A 10 kg battery, 240 mm long across the vehicle and 160 mm wide, stands in a cradle under a hatch, and one removable piece has to hold it down. From the battery's centre, the cradle's two flanges run from x ±125 to ±148, level with each other and 6.8 mm above the battery. They have M5 nuts at (139, ±15) and (-139, 0). A foam pad, 200 x 40 x 10, is glued under the piece and squeezed to 6.8 mm; it pushes back with up to 360 N. The battery's lifting handles begin 48 mm to either side of the centre line, and a fuse holder on the +x flange begins at y 28. Three sockets on top of the battery, 16 mm high, begin at y 27, and the battery has 2 mm of play to each side in its cradle. The piece comes out by hand through an opening 304 mm long. 120 a year, dry.

A flat strip across both flanges is enough, laser-cut from 4 mm S235, deburred because hands hold it, and zinc plated.

It is 296 mm long, which covers the flanges and passes the opening with 4 mm at each end. The 50 mm width covers the pad and stops 3 mm short of the fuse holder and 2 mm short of the battery's sockets. If the battery stands right over to the other side, away from the fuse holder, its 2 mm of play brings the sockets up against the strip, which can still give way by 0.75 mm in its holes before the screws are tightened. The holes are 6.5 mm for M5, so the screws start easily while the foam pushes back.

The foam's 360 N, spread over 200 mm between screws 278 mm apart, bends the middle with 16 N m: 120 MPa on 50 x 4. That is safe, but at this load the strip would bow by about 2 mm, a good part of the foam's 3.2 mm squeeze. The true hold-down in the middle will therefore be lower and should be measured. A folded edge would cure it, at the price of a second operation.

CAD program (CadQuery, mm):

```python
"""Battery clamp."""

import cadquery as cq

CLEARANCE = {3: 3.4, 4: 4.5, 5: 5.5, 6: 6.6, 8: 9}  # holes for screws
CLAMP_L = 296
CLAMP_W = 50
CLAMP_T = 4
CLAMP_SCREWS = [(139, 15), (139, -15), (-139, 0)]


clamp = (
    cq.Workplane("XY")
    .box(CLAMP_L, CLAMP_W, CLAMP_T, centered=(True, True, False))
    .edges("|Z")
    .fillet(5)
    .cut(
        cq.Workplane("XY")
        .pushPoints(CLAMP_SCREWS)
        .circle((CLEARANCE[5] + 1) / 2)
        .extrude(CLAMP_T)
    )
)

result = clamp
```
